This piece joins a telescope's tilting fork to its tripod hub. Datum: the pan axis at the hub's top face.

Below, it turns in a bore 12.24 mm across at the top, 18 mm deep, narrowing 0.6° a side. A 12.2 x 22 x 0.5 mm slip washer lies on the hub. From beneath, a 4.8 x 13 tapping screw and 15 mm washer pull it down through wave washers 0.9 mm high in all.

The tilt axis is 32 mm up and 26 mm ahead. An M5 bolt there clamps cheeks 18 mm apart. A fork rib, 3.5 mm thick, ends 13 mm above this axis when level, and must stop at −10° and +60°.

A balance coil round the bolt is 15 mm inside, 19 mm outside and 13 mm long. It needs anchoring by its 2 mm tang, parallel to the axis and 8.9 mm from it, against 0.75 N m. Users may put 50 N on a handle 75 mm from the pan axis. Make 50,000 yearly.

One moulding in glass-filled nylon can hold the post, the tilt lug, the stops and the spring's housing, so nothing has to be joined between the two axes.

The post is 12 mm across and follows the bore's taper with 0.12 mm a side. It ends 0.9 mm below the bore, which is the wave washers' height. A 22 mm flange, 3 mm thick, carries the head on the slip washer.

The lug is 25 mm across and 17.9 mm wide. Its side faces are recessed by 0.3 mm inside a rim, so the cheeks clamp at about 11.4 mm radius, where friction holds most. A ring-shaped pocket opens from one side for the coil, and a 2.3 mm hole in its floor takes the tang.

Two horns on the lug meet the fork's rib at the end angles. The neck is 12.4 mm wide, cored from both sides to a 3 mm web so that it cools evenly. The mould opens along the tilt axis, with a core up the post.

The part in CadQuery (millimetres):

```python
"""Pan body."""

from math import cos, radians, sin, tan
import cadquery as cq

WALL = 2
DRAFT = 0.6
K = tan(radians(DRAFT))
TILT_RANGE = (-10, 60)
PIVOT_Y = -26
PIVOT_Z = 32
LUG_R = 12.5
LUG_HALF = 9
NECK_HALF = 6
STOP_T = 3.5
HORN_R = 16.8
COIL_WIRE = 2
COIL_R = 8.5
COIL_SLACK = -11
TANG_BEND = 2.5
COIL_ROOM, COIL_FLOOR = (6.5, 10.2), 2.5
POST_R, POST_L, FLANGE_R, FLANGE_T = 6, 18, 11, 3.5
SLIP_T = 0.5
POST_WAVE = (12.2, 15, 0.2, 0.5)
POST_WAVES = 3
POST_END = POST_L + POST_WAVE[3] + (POST_WAVES - 1) * POST_WAVE[2]


def outline(*points):
    """A polygon; a third number rounds its corner."""
    shape = cq.Sketch().polygon([p[:2] for p in (*points, points[0])])
    for x, y, *radius in points:
        if radius:
            shape = shape.vertices(cq.selectors.NearestToPointSelector((x, y, 0))).fillet(radius[0]).reset()
    return shape


def turned(*points):
    """A section of (r, z) corners, revolved about z."""
    return cq.Workplane("XZ").placeSketch(outline(*points)).revolve(360, (0, 0, 0), (0, 1, 0))


def drawn(points, depth):
    """A polygon extruded with draft to both sides of the YZ plane."""
    return cq.Workplane("YZ").placeSketch(outline(*points)).extrude(depth, taper=DRAFT).mirror("YZ", union=True)


def peg(r, z0, z1, slope=K):
    """A boss or core pin that narrows by slope from z0 to z1."""
    return turned((0, z0), (r, z0), (r - slope * abs(z1 - z0), z1), (0, z1))


def across(part, turn=0):
    """Lays a part's z axis along the tilt axle, turned about it."""
    return part.rotate((0, 0, 0), (0, 1, 0), 90).rotate((0, 0, 0), (1, 0, 0), turn).translate((0, PIVOT_Y, PIVOT_Z))


def inset(points, distance):
    """The corners of a counterclockwise polygon with its sides moved inward."""
    corners = [cq.Vector(*p) for p in points]
    moved = []
    for i, corner in enumerate(corners):
        u = (corner - corners[i - 1]).normalized()
        v = (corners[(i + 1) % len(corners)] - corner).normalized()
        shift = cq.Vector(0, 0, 1).cross(u + v) * (distance / (1 + u.dot(v)))
        moved.append((corner.x + shift.x, corner.y + shift.y))
    return moved


def coil_room():
    floor, (inner, outer) = LUG_HALF - COIL_FLOOR, COIL_ROOM
    slim, rim = K * (floor + LUG_HALF), 0.3 - LUG_HALF
    return across(turned((0, -LUG_HALF), (outer + slim, -LUG_HALF), (outer, floor), (inner, floor), (inner - slim, rim), (0, rim)))


def at(angle, y, z):
    """The (y, z) place of a point of the lug, tilted about the axle."""
    a = radians(angle)
    return PIVOT_Y + y * cos(a) + z * sin(a), PIVOT_Z - y * sin(a) + z * cos(a)


half = LUG_HALF - 0.03  # the tilt bolt draws the fork's cheeks onto the lug's two greased rims
(low, high), flank = TILT_RANGE, STOP_T / 2 + 0.06
horns = [
    [at(a, way * y, z) for y, z in ((flank, LUG_R - 1), (flank, HORN_R - 0.3), (flank + 2, HORN_R - 0.7), (10.5, 5.5))]
    for a, way in ((low, -1), (high, 1))
]
foot, back = FLANGE_T - 1, PIVOT_Y + LUG_R + 2

body = across(peg(LUG_R, 0, -half)).union(across(peg(LUG_R, 0, half)))
for horn, way in zip(horns, (1, -1)):
    body = body.union(drawn(horn[::way], NECK_HALF))  # the fork's rib swings between them
body = body.union(
    drawn(
        [(-8.5, foot), (5, foot), (back, PIVOT_Z - 1), (PIVOT_Y, PIVOT_Z), (PIVOT_Y - 4, PIVOT_Z - LUG_R + 1.5), (-12.5, 10, 8)],
        NECK_HALF + 0.2,
    )
)
body = body.union(
    turned(
        (0, FLANGE_T + 0.2),
        (FLANGE_R, FLANGE_T, 0.6),
        (FLANGE_R, SLIP_T),
        (POST_R + K * SLIP_T, SLIP_T),
        (POST_R - K * POST_END, -POST_END),
        (0, -POST_END),
    )
)

body = (
    body.cut(coil_room())
    .cut(across(peg(COIL_ROOM[1], half, half - 0.3)))
    .cut(peg(1.95, -POST_END, FLANGE_T - WALL))
    .cut(across(peg(COIL_WIRE / 2 + 0.15, half, half - COIL_FLOOR - 1).translate((COIL_R, TANG_BEND, 0)), -COIL_SLACK))
)

core = [(-7, FLANGE_T + 0.3), (1.6, FLANGE_T + 0.3), (-12.4, 27.5), (-16, 21.5), (-21.5, 18.6), (-10.5, 11.5)]
depth = NECK_HALF - 1.3
for way in (-1, 1):
    body = body.cut(across(peg(2.55, 0, way * half, -K)))
    body = body.cut(
        cq.Workplane("YZ", origin=(way * (NECK_HALF + 0.2), 0, 0))
        .polyline(core)
        .close()
        .workplane(offset=-way * depth)
        .polyline(inset(core, K * depth))
        .close()
        .loft(ruled=True)
    )  # cored

result = body
```
